An overhung crank on a welding gun turns fast at hand height and needs a cover. 60 a year.

Datum: the crank's axis, level, at the front face of its housing. The housing is a block 100 mm square about that axis, reaching 60 mm back; its sides may be drilled and tapped. Below it, from 14 mm behind the face, stand its foot and the arm that carries it, 66 mm wide, or 90 mm over the bolts. Crank, pin and rod end together sweep a radius of 81 mm and reach 56 mm ahead of the face. They swing from nearly straight up, down one side only, to 17° short of straight down. On the other side none of them reaches beyond the housing's outline below its top; a fixed stop there stands 13 mm ahead of the face. A link 12 mm thick runs forward past that side, 5 mm off the housing. It is pinned 29 mm below the axis and 37 mm behind the face, and rises 1 in 4.

The rod stands on the crank pin and leaves upward, so it stays in place when the cover is removed. The cover carries no load but knocks and weld spatter. It comes off for service of the crank.

Since the rod stays in place, the guard is a cup open at the top that drops away downward. Its rim ends level with the housing's top, 50 mm above the axis.

That leaves a hazard. With the gun shut the rod end stands 31 mm above the rim, and as the gun opens it drops back into the cup and passes the wall with 4 mm to spare, where fingers put in from above would be crushed. The guard can't close its own top, since a lid would catch on the crank when the guard drops away. The frame's designer is therefore asked for a fixed screen round the rod, from the rim up to the gun's frame, with no gap over 6 mm. It overlaps the rim outside by 15 mm, since the arm tilts in the frame and moves the rim up to 7 mm up or down. It thus reaches 22 mm below the rim at most, and the guard's screw heads begin at 25 mm. Behind the crank there is no rim to overlap, so there the screen stands over the housing and ends in a rubber lip on its top.

The frame is open above, where the rod runs on to the upper arm, so a hand could still reach down through it beside the rod. A gaiter won't fit low in the frame, where the force sensor on the rod passes the bars for the welding current with 7 mm to spare. The screen's back therefore runs on up to a fixed plate across the frame above these bars, 205 mm above the crank's axis. Back and plate are of insulating sheet. From the plate a stout gaiter closes the way to the rod's upper end, slack enough for the rod's stroke of 110 mm and its swing to the side. Its upper clamp is undone to reach the rod's adjuster. The guard alone doesn't make the crank safe: the gun may not run until screen, plate and gaiter are on. They are pieces of the frame, and the model below is of the guard only.

Inside, it stands 85 mm from the axis below and on the swept side, 4 mm clear of the rod end. On the idle side it stays at 50 mm, flush with the housing, which keeps it narrow and its wall 2 mm clear of the link. The front is 64 mm ahead of the face, 8 mm beyond the pin.

A back wall closes the gap beside and below the housing. Three ears reach back along the housing's sides for M5 screws, two on the swept side and one opposite; a cut-out with 0.5 mm of play below lets the guard slide off.

This lopsided shell with unequal corners would need a costly mould. At 60 a year it is printed in PA12, with 3 mm walls and rounded front edges against knocks.

The model, in build123d:

```python
"""Crank guard. A cup round the crank's sweep, open at the top for the rod. It comes off downward.

x is up, and the swept side is -y. z runs forward along the crank's axis from the housing's rear, so the housing's front face is at z = 60.
"""

from build123d import *

CLEAR = {3: 3.4, 4: 4.5, 5: 5.5, 6: 6.6, 8: 9, 10: 11}  # clearance holes
WALL = 3
HOUSING_U = 258
HOUSING_T = 60
HOUSING_HALF = 50
GUARD_R, GUARD_END, GUARD_EAR, GUARD_SCREWS = 85, 382, 12, [(20, 1), (20, -1), (-20, -1)]  # screws by height and side


def outline(corners):
    """A face through corners (x, y) or (x, y, radius)."""
    with BuildSketch() as sketch:
        Polygon(*[corner[:2] for corner in corners], align=None)
        for corner in corners:
            if len(corner) > 2:
                fillet(sketch.vertices().sort_by_distance((*corner[:2], 0))[0], corner[2])
    return sketch.sketch


def frame_of(x0, x1, y0, y1, radius=None):
    return outline([(x, y, radius) if radius else (x, y) for x, y in ((x0, y0), (x1, y0), (x1, y1), (x0, y1))])


def slab(sketch, z0, z1, plane=Plane.XY, mode=Mode.ADD):
    extrude(plane.offset(z0) * sketch, amount=z1 - z0, dir=plane.z_dir, mode=mode)


def rods(spots, d, z0, z1, plane=Plane.XY, mode=Mode.ADD):
    with Locations(*[plane.location * Pos(x, y, (z0 + z1) / 2) for x, y in spots]):
        Cylinder(d / 2, abs(z1 - z0), mode=mode)


def holes(spots, d, z0, z1, plane=Plane.XY):
    rods(spots, d, z0, z1, plane, Mode.SUBTRACT)


ALONG_Y = Plane((0, 0, 0), (1, 0, 0), (0, -1, 0))  # (x, z); depth runs toward -y
GUARD_SCREW_Z = HOUSING_T - GUARD_EAR

half, face, end, r = HOUSING_HALF, HOUSING_T, GUARD_END - HOUSING_U, GUARD_R
with BuildPart() as guard:
    slab(outline([(half, half + WALL), (-r - WALL, half + WALL, 40), (-r - WALL, -r - WALL, r - 10), (half, -r - WALL)]), face - WALL, end + WALL)
    fillet(guard.edges().group_by(Axis.Z)[-1].filter_by(lambda edge: edge.center().X < half - 1), 6)
    for x, side in GUARD_SCREWS:
        slab(frame_of(x - GUARD_EAR, x + GUARD_EAR, side * half, side * (half + WALL)), GUARD_SCREW_Z - 8, face)
        holes([(x, GUARD_SCREW_Z)], CLEAR[5], -side * half, -side * (half + WALL), ALONG_Y)
    with BuildPart(mode=Mode.SUBTRACT) as room:
        slab(outline([(2 * half, half), (-r, half, 40 - WALL), (-r, -r, r - 10 - WALL), (2 * half, -r)]), face, end)
        fillet(room.edges().group_by(Axis.Z)[-1].filter_by(lambda edge: edge.center().X < 2 * half - 1), 6 - WALL)
    slab(frame_of(-half - 0.5, 2 * half, -half, half), 0, face, mode=Mode.SUBTRACT)

result = guard.part
```
